A yoke rocks on a fixed pin, and this part holds the pin's front end in the yoke's front beam. Measure forward from the middle of the pivot.

- The pivot's turning bush ends at 75 mm with a 47 mm flange.
- The beam is an 88.9 mm box with 4.76 mm walls. Its near face is at 82.55 mm and has a 50 mm hole. The inside of its far wall is at 166.7 mm and must stay closed.
- The pin is 34.925 mm thick. Its front end must come to rest at 109 mm.

The 950 mm yoke cannot be machined after welding, yet the pin must still slide in from the rear, through a second support. Its end presses sideways with up to 17 kN. Dirt and water are normal. Only one is needed.

Welding will pull the beam, and nothing can be bored afterwards. So the sleeve is finished on the lathe, from S355 tube, and its bore has room to spare: 35.3 mm for a 34.925 mm pin that is not meant to turn in it. While the yoke is welded, a 35.25 mm bar through both supports keeps them in line.

The body is 49.8 mm across, to slip into the beam's hole. A 62 mm collar, 7 mm thick, lies against the near face, where it is welded. It also faces the bush's flange with a 0.5 mm gap and limits end play.

At 109 mm the bore steps down to 28 mm, and this shoulder stops the pin. The far wall stays whole.

The body ends at 163.7 mm, 3 mm short of the far wall. Rolled box can be 1 mm shallower inside than its nominal size; a sleeve that reached the wall would then touch it first, and the collar would stand off the near face and use up the 0.5 mm at the bush. With the gap, 2 mm are still left in such a box.

The pin's end bears 26.5 mm beyond the weld: 17 kN × 0.0265 = 0.45 kN m, or 50 MPa in the sleeve.

CAD program (CadQuery, mm):

```python
"""Front sleeve."""

import cadquery as cq

TUBE = 88.9
WALL = 4.76
YOKE_W = 342.9
YOKE_Y = (YOKE_W - TUBE) / 2
PIN_L = 280
PIVOT_L = 146
SLEEVE_D = 50
SLEEVE_BORE, SLEEVE_Y, SLEEVE_COLLAR, PIN_END = 35.3, PIVOT_L / 2 + 2.5, YOKE_Y - TUBE / 2, YOKE_W / 2 - 0.5  # the pin stands still in them, with room for the pull of the welds
FRONT_SLEEVE_END = YOKE_W / 2 - WALL - 3  # short of the far wall, so that the collar seats in a shallow box too
FRONT_SLEEVE = [
    (SLEEVE_BORE / 2, SLEEVE_Y + 0.5),
    (SLEEVE_BORE / 2 + 0.5, SLEEVE_Y),
    (31 - 0.5, SLEEVE_Y),
    (31, SLEEVE_Y + 0.5),
    (31, SLEEVE_COLLAR),
    (SLEEVE_D / 2 - 0.1, SLEEVE_COLLAR),
    (SLEEVE_D / 2 - 0.1, FRONT_SLEEVE_END - 1),
    (SLEEVE_D / 2 - 0.1 - 1, FRONT_SLEEVE_END),
    (14, FRONT_SLEEVE_END),
    (14, PIN_L - PIN_END),
    (SLEEVE_BORE / 2, PIN_L - PIN_END),
]

result = cq.Workplane("XZ").polyline(FRONT_SLEEVE).close().revolve(360, (0, 0), (0, 1))
```
